- Closing plate of a vacuum slit valve; it rises 53 mm to shut. 400 a year.
- Datum: the slit's middle, in the stems' plane.
- The seat faces down. Its front line runs 27.5 mm above, then falls at 60° to shoulders 1 mm below, starting 137.5 mm out. Its rear line runs 27.5 mm below and rises at 60° to the same shoulders. A bonded seal fills 2.4 mm between seat and gate.
- Body walls: 1 mm behind the plane above the slit, 8 mm behind below it. Ten buttons, with 0.7 mm heads and 4 mm pegs, must stop 0.3 mm short of them. Clips stand 7.3 mm in front.
- Stems: 65 mm either side, 15.5 mm thick, forked from 46.5 to 34.5 mm below. The slot is 5.05 mm, centred 1 mm forward; M6 screws cross 40.5 mm below.
- Room: pocket 16.5 x 313.5 mm, round-ended, floor 100 mm below.
- Load: 1.2 bar either way, 1.7 kN.
- High vacuum, 120 °C bake.

One upward push must squeeze the whole seal, so every sealing edge of the gate faces up. The front half is a 7 mm blade that covers the slit. The rear half is a ledge below it, and the two meet on level shoulders at the ends. All these edges run parallel to the seat, 2.4 mm off it.

It is milled from 6061-T6, 14 mm thick and 303 mm wide. That leaves 1.25 mm to each long wall of the pocket.

Two 5 mm tongues enter the stems' forks and rest on their floors, which sets the height. Their 6.6 mm holes let the gate settle sideways on the seat before the M6 screws are tightened. The feet end 46.5 mm below the slit's middle, so the open gate stops 0.5 mm above the pocket's floor.

Six button seats lie high on the blade's back and four on the lower rear face, where the body can take the pressure. They are 4.5 mm deep and leave 2.5 mm of blade. The lower corners are cut off by 26 mm.

CAD program (FreeCAD, mm):

```python
"""Gate."""

import math
import FreeCAD as App
import Part
from FreeCAD import Vector

SEAT_Z, SHOULDER_Z, KNEE_X, SLOPE = 27.5, -1, 137.5, 60
CROWN_R = 12
KNEE_R = 8
STEM_X = 65
GATE_X, GATE_T, GATE_FOOT, GATE_BEVEL = 151.5, 14, -39.5, 26
LUG_W, LUG_FOOT, LUG_R, LUG_HOLE_Z = 30, -46.5, 3.2, -40.5
TONGUE_W, TONGUE_T, TONGUE_TOP, TONGUE_R = 16.6, 5, -34.2, 2.2
TONGUE_Y = -1  # leaves the fork's rear prong a diameter of thread
SEAL_GAP = 2.4
BUTTON_SEAT = 4
BUTTON_L = 3.5
BUTTONS = [(s * x, z) for z, xs in ((21, (20, 60, 100)), (-35, (35, 100))) for x in xs for s in (-1, 1)]
STEMS = (-STEM_X, STEM_X)
CLEAR = {3: 3.4, 4: 4.5, 5: 5.5, 6: 6.6}
FRONT = Vector(0, -1, 0)
BACK = Vector(0, 1, 0)


def upright(corners, y):
    """Upright face at depth y, through corners given as (x, z, radius)."""
    points = [Vector(x, y, z) for x, z, r in corners]
    bends = []
    for i, p in enumerate(points):
        r = corners[i][2]
        to_last = (points[i - 1] - p).normalize()
        to_next = (points[(i + 1) % len(points)] - p).normalize()
        half = to_last.getAngle(to_next) / 2
        reach = r / math.tan(half)
        middle = p + (to_last + to_next).normalize() * (r / math.sin(half) - r)
        bends.append((p + to_last * reach, middle, p + to_next * reach))
    edges = []
    for i, (start, middle, end) in enumerate(bends):
        edges.append(Part.LineSegment(bends[i - 1][2], start).toShape())
        if corners[i][2] > 0:
            edges.append(Part.Arc(start, middle, end).toShape())
    return Part.Face(Part.Wire(edges))


def holes(places, direction, d, depth):
    return [Part.makeCylinder(d / 2, depth, p, direction) for p in places]


def seat_line(run, gap, end):
    """Right half of the seat's upper (run 1) or lower (-1) line out to x = end, moved off the seat by gap."""
    knee = KNEE_X - run * gap * math.tan(math.radians(SLOPE / 2))
    crown = knee - abs(run * SEAT_Z - SHOULDER_Z) / math.tan(math.radians(SLOPE))
    return [
        (crown, run * SEAT_Z - gap, CROWN_R - run * gap),
        (knee, SHOULDER_Z - gap, KNEE_R + run * gap),
        (end, SHOULDER_Z - gap, 0),
    ]


def gate_outline(run):
    """The blade (run 1) or the ledge behind it (-1)."""
    half = seat_line(run, SEAL_GAP, GATE_X) + [
        (GATE_X, GATE_FOOT + GATE_BEVEL, 0),
        (GATE_X - GATE_BEVEL, GATE_FOOT, 0),
        (STEM_X + LUG_W / 2, GATE_FOOT, LUG_R),
        (STEM_X + LUG_W / 2, LUG_FOOT, LUG_R),
        (STEM_X - LUG_W / 2, LUG_FOOT, LUG_R),
        (STEM_X - LUG_W / 2, GATE_FOOT, LUG_R),
    ]
    return upright(half + [(-x, z, r) for x, z, r in half[::-1]], 0)


def fork_pocket(x, y):
    left, right = x - TONGUE_W / 2, x + TONGUE_W / 2
    foot = TONGUE_TOP - TONGUE_W
    return upright([
        (left, TONGUE_TOP, TONGUE_R),
        (right, TONGUE_TOP, TONGUE_R),
        (right, foot, TONGUE_R),
        (left, foot, TONGUE_R),
    ], y)


def gate_blank():
    blade, ledge = [gate_outline(run).extrude(Vector(0, -run * GATE_T / 2, 0)) for run in (1, -1)]
    return blade.fuse(ledge).removeSplitter()


def button_places():
    return [Vector(x, 0 if z > 0 else GATE_T / 2, z) for x, z in BUTTONS]


gate = gate_blank()
for s in (-1, 1):
    pockets = [fork_pocket(x, TONGUE_Y + s * TONGUE_T / 2).extrude(Vector(0, s * GATE_T, 0)) for x in STEMS]
    gate = gate.cut(pockets)
gate = gate.cut(holes([Vector(x, -GATE_T / 2, LUG_HOLE_Z) for x in STEMS], BACK, CLEAR[6], GATE_T))
gate = gate.cut(holes(button_places(), FRONT, BUTTON_SEAT, BUTTON_L))
gate = gate.cut(holes(button_places(), FRONT, BUTTON_SEAT - 0.2, BUTTON_L + 1))

result = gate
Part.show(result)
```
